The sampling pipe at the front of our robot is held by a 60 mm square block, and two cross members, one above the pipe and one below, tie that block to the frame. You're designing the cross member.

Take the pipe's axis and the front plane of two frame posts as datum. The posts are 20 mm wide, slotted, with centrelines 80 mm to each side of the axis. The member lies across their fronts, with its inner edge 30 mm from the axis. The block's rear face is 20 mm ahead of the post plane, and a corner bracket with an M5 screw joins it to the member's front. Two short uprights meet the inner edge 40 mm to each side of the axis.

The pipe pushes back on each member's middle with 43 N, and twisting it adds 150 N along the member. The block must be adjustable sideways when the pipe is lined up. Fresh water; two a year.

Sideways adjustment decides this one: a slot along the member lets every bracket slide, where drilled holes would fix it. I use 20 × 20 mm slotted 6063 profile, anodised, sawn to length and not drilled at all.

The 20 mm section fills the depth between the posts and the block's rear plane, so a bracket lies flat on its front. Slots on all four sides take the uprights and the posts' brackets as well.

At 180 mm long it ends flush with the posts' outer faces. Over the 160 mm span, 43 N gives 43 × 160 / 4 = 1.7 N m. With a section modulus of about 730 mm³ that is 2.4 MPa.

The price of a slot is that the 150 N along it is held only by friction. At 0.15 that takes 1 kN of clamping, which an M5 screw and slot nut give if they are properly tightened.

CAD program (CadQuery, mm):

```python
"""Holder rail, the cross member. Z runs along its length; the origin is its middle, 40 mm from the pipe's axis and 10 mm ahead of the posts' front plane."""

import cadquery as cq

PROFILE, HALF = 20, 10
PROFILE_CORE, PROFILE_CORNER = 4.2, 1
SLOT = [(3.1, 10), (3.1, 8.2), (5.5, 8.2), (5.5, 6.6), (2.8, 3.9)]  # half of a series 5 slot, 6 wide
SPINE_Y = 80
SPINE_W = 2 * SPINE_Y + PROFILE


def profile_outline():
    side = [(HALF - PROFILE_CORNER, HALF), *SLOT, *((-u, v) for u, v in SLOT[::-1]), (PROFILE_CORNER - HALF, HALF)]
    return [(u * c - v * s, u * s + v * c) for c, s in ((1, 0), (0, 1), (-1, 0), (0, -1)) for u, v in side]


length = SPINE_W

result = (
    cq.Workplane("XY")
    .polyline(profile_outline())
    .close()
    .moveTo(0, 0)
    .circle(PROFILE_CORE / 2)
    .extrude(length / 2, both=True)
)
```
